This axle drives one track of a 200 kg robot. Distances are from the robot's middle plane: a chain sprocket, bored 30 mm with two keyways 8 mm wide, sits at 101 to 133; ball bearings 30 × 62 × 16 at 133 to 149 and 192 to 208, with a spacer bored 30.2 mm between their inner rings, which passes the sprocket's clamping on to the outer bearing; a lip seal for a 38 mm surface at 214 to 221; and the wheel's hub, bored 30 mm with two such keyways, at 226 to 298. M10 bolts with caps clamp sprocket and hub from the two ends. The peak torque is 200 N m, the drive chain pulls with 3.3 kN at 114, and the track loads the wheel with up to 4.3 kN at 238. Grit and water reach the wheel side, and 40 axles are made a year.

The worst section is at the outer bearing. The track's 4.3 kN acts 38 mm outside its centre, so bending is 163 N m, or 62 MPa in a 30 mm shaft; 200 N m adds 38 MPa of shear. Together that is about 90 MPa, easy for 42CrMo4. That steel is chosen for the keyseats: the two short keys at the sprocket bear with about 174 MPa.

It is turned, the keyseats are milled, and the bearing seats ground to 30.01 mm for a light press. Both ends are 29.97 mm, so sprocket and hub slide on. A 38 mm collar from 208 to 226 does three jobs: it stops the outer bearing, carries the seal's lip and locates the wheel hub. For the lip it is hard-chromed and plunge-ground: grit would score the bare steel, and the fine spiral left by turning can pump water past the seal.

The keys are 25 mm long at the sprocket and 50 mm at the wheel, in pairs. The axle ends 1 mm short at each end, so the caps clamp the hubs and not the shaft. Each end is tapped M10, 22 mm deep.

The model, in FreeCAD:

```python
"""Rear axle."""

import math
import FreeCAD as App
import Part
from FreeCAD import Vector

SEAT, SLIP = 0.01, 0.03  # a k6 bearing seat over its nominal size, and a slip fit under it
LEAD = 0.5  # lead-in chamfer
PITCH = {3: 0.5, 4: 0.7, 5: 0.8, 6: 1.0, 8: 1.25, 10: 1.5, 12: 1.75, 16: 1.5, 20: 1.5}
KEYS = {20: (6, 6, 3.5, 2.8), 25: (8, 7, 4, 3.3), 30: (8, 7, 4, 3.3)}  # DIN 6885 A by shaft: width, height, depth in the shaft, in the hub
AXLE_D, COLLAR_D = 30, 38
BEARING = (30, 62, 16)  # 6206
AXLE_BEARINGS, WHEEL_BEARINGS = (133, 192), (226, 268)
COLLAR = (AXLE_BEARINGS[1] + BEARING[2], WHEEL_BEARINGS[0])
SPROCKET_END = 101
REAR_HUB_END = 298
AXLE_KEYS = {"sprocket": (117, 25, 2), "wheel": (262, 50, 2), "worm": (30, 50, 2), "flipper": (310.5, 50, 2)}  # middle, length and number


def turned(points):
    """Revolves (r, z) points about Z; a third number chamfers that corner."""
    path = []
    for before, p, after in zip(points[-1:] + points[:-1], points, points[1:] + points[:1]):
        corner = Vector(p[0], 0, p[1])
        if len(p) > 2:
            for q in (before, after):
                side = Vector(q[0], 0, q[1]) - corner
                path.append(corner + side * (p[2] / side.Length))
        else:
            path.append(corner)
    profile = Part.Face(Part.makePolygon(path + path[:1]))
    return profile.revolve(Vector(0, 0, 0), Vector(0, 0, 1), 360)


def tapped(shape, z, into, d, depth):
    """Blind threads: the tap drill goes two pitches deeper and ends in its point."""
    pitch = PITCH[d]
    core = round(d - pitch, 1)
    drilled = depth + 2 * pitch
    start, end, axis = Vector(0, 0, z), Vector(0, 0, z + into * drilled), Vector(0, 0, into)
    shape = shape.cut(Part.makeCylinder(d / 2, depth, start, axis))
    shape = shape.cut(Part.makeCylinder(core / 2, drilled, start, axis))
    return shape.cut(Part.makeCone(core / 2, 0, core / 2 / math.tan(math.radians(59)), end, axis))


def keyseat(shape, d, middle, length, count=1):
    """On +X; a second one lies opposite."""
    width, height, sunk, _ = KEYS[d]
    r = width / 2
    low, high = middle - length / 2 + r, middle + length / 2 - r
    for s in (1, -1)[:count]:
        x = s * (d / 2 - sunk)
        slot = Part.Wire([
            Part.LineSegment(Vector(x, -r, low), Vector(x, -r, high)).toShape(),
            Part.Arc(Vector(x, -r, high), Vector(x, 0, high + r), Vector(x, r, high)).toShape(),
            Part.LineSegment(Vector(x, r, high), Vector(x, r, low)).toShape(),
            Part.Arc(Vector(x, r, low), Vector(x, 0, low - r), Vector(x, -r, low)).toShape(),
        ])
        shape = shape.cut(Part.Face(slot).extrude(Vector(s * height, 0, 0)))
    return shape


def make_rear_axle():
    slip, seat, z0, z1 = (AXLE_D - SLIP) / 2, (AXLE_D + SEAT) / 2, SPROCKET_END + 1, REAR_HUB_END - 1
    part = turned([(0, z0), (slip, z0, 1), (slip, AXLE_BEARINGS[0] - 1), (seat, AXLE_BEARINGS[0]), (seat, COLLAR[0]), (COLLAR_D / 2, COLLAR[0], 1), (COLLAR_D / 2, COLLAR[1], LEAD), (slip, COLLAR[1]),
                   (slip, z1, 1), (0, z1)])  # k6 for 6206
    part = keyseat(part, AXLE_D, *AXLE_KEYS["sprocket"])
    part = keyseat(part, AXLE_D, *AXLE_KEYS["wheel"])
    part = tapped(part, z0, 1, 10, 22)
    part = tapped(part, z1, -1, 10, 22)
    return part.removeSplitter()


result = make_rear_axle()
Part.show(result)
```
